The screw of a linear axis pushes a yoke; the carriage runs on a guide beside it. A bracket must join the two.

Datum: the screw's axis and the carriage's middle. u runs along travel, y is positive away from the guide, and depth is measured from the axis toward the bracket.

- Yoke: 84 x 40 mm face at depth 37.5, centred at y 0; four M5 threads at u ±25, y ±12. A 0.5 mm shim lies on it. Before tightening, the yoke must be able to shift 0.5 mm sideways.
- Guide shoe: face at depth 38 in a notch 85 mm long; M5 threads at u 0 and ±16, y -42.
- Carriage plate: flat wall at y -48.5, square to the shoe's face, down to depth 42.
- Nothing may stand deeper than 52 mm.

The push is 600 N along the screw's axis, and up to 1.7 kN if the carriage jams. Indoors. We build 600 a year.

Shoe face and shimmed yoke lie in one plane at depth 38, so a flat plate joins them with no step. It is milled from 6061-T6 flat bar.

The push acts 42 mm from the row of shoe screws. In a jam that makes 1.7 kN × 42 mm = 71 N m, too much to leave to three screws within 32 mm. The plate therefore reaches to y -48.5 and bears on the carriage plate's wall with a straight edge 76 mm long. The push also lies 43 mm from the plate's mid-depth and twists it: 3 × 73 N m / (84 × 10²) mm³ is about 26 MPa.

The 10 mm thickness comes from the screws. Their 5 mm heads sink into bores 5.5 mm deep, with 4.5 mm left under them, and the underside stays flat at depth 48.

The yoke's holes are 6 mm, so the yoke can find its own centre. The shoe's are 5.5 mm. At 84 mm long, the plate has 0.5 mm at each end of the notch.

CAD program (CadQuery, mm):

```python
"""Drive bracket. Its upper face, z = 0, lies under the yoke and in the fixed shoe's notch; its edge bears the thrust's moment on the carriage plate."""

import cadquery as cq

AXIS_Z = 48  # over the underside of the drive bracket
EDGE = 0.5  # chamfer on machined edges and lead-ins
CLEAR = {2: 2.4, 3: 3.4, 4: 4.5, 5: 5.5, 6: 6.6}  # clearance holes
YOKE_L = 84
YOKE_W = 40
YOKE_BOTTOM = 37.5
YOKE_SCREWS = [(u, y) for u in (-25, 25) for y in (-12, 12)]
PLATE_BACK = -48.5
YOKE_SHIM_T = 0.5
YOKE_HOLE = 6
BRACKET_TOP = YOKE_BOTTOM + YOKE_SHIM_T
BRACKET_T, BRACKET_R, BRACKET_BORE, BRACKET_GRIP = AXIS_Z - BRACKET_TOP, 4, 10, 4.5
BRACKET_SCREWS = [(u, -42) for u in (-16, 0, 16)]


def facing_down(z):
    return cq.Plane(origin=(0, 0, z), xDir=(-1, 0, 0), normal=(0, 0, -1))


bracket = (
    cq.Workplane("XY", origin=(0, (YOKE_W / 2 + PLATE_BACK) / 2, 0))
    .rect(YOKE_L, YOKE_W / 2 - PLATE_BACK)
    .extrude(-BRACKET_T)
    .edges("|Z")
    .fillet(BRACKET_R)
    .faces("<Z")
    .edges()
    .chamfer(EDGE)
)
for places, hole in ((YOKE_SCREWS, YOKE_HOLE), (BRACKET_SCREWS, CLEAR[5])):
    bracket = (
        bracket.copyWorkplane(cq.Workplane(facing_down(-BRACKET_T)))
        .pushPoints(places)
        .cboreHole(hole, BRACKET_BORE, BRACKET_T - BRACKET_GRIP)
    )

result = bracket
```
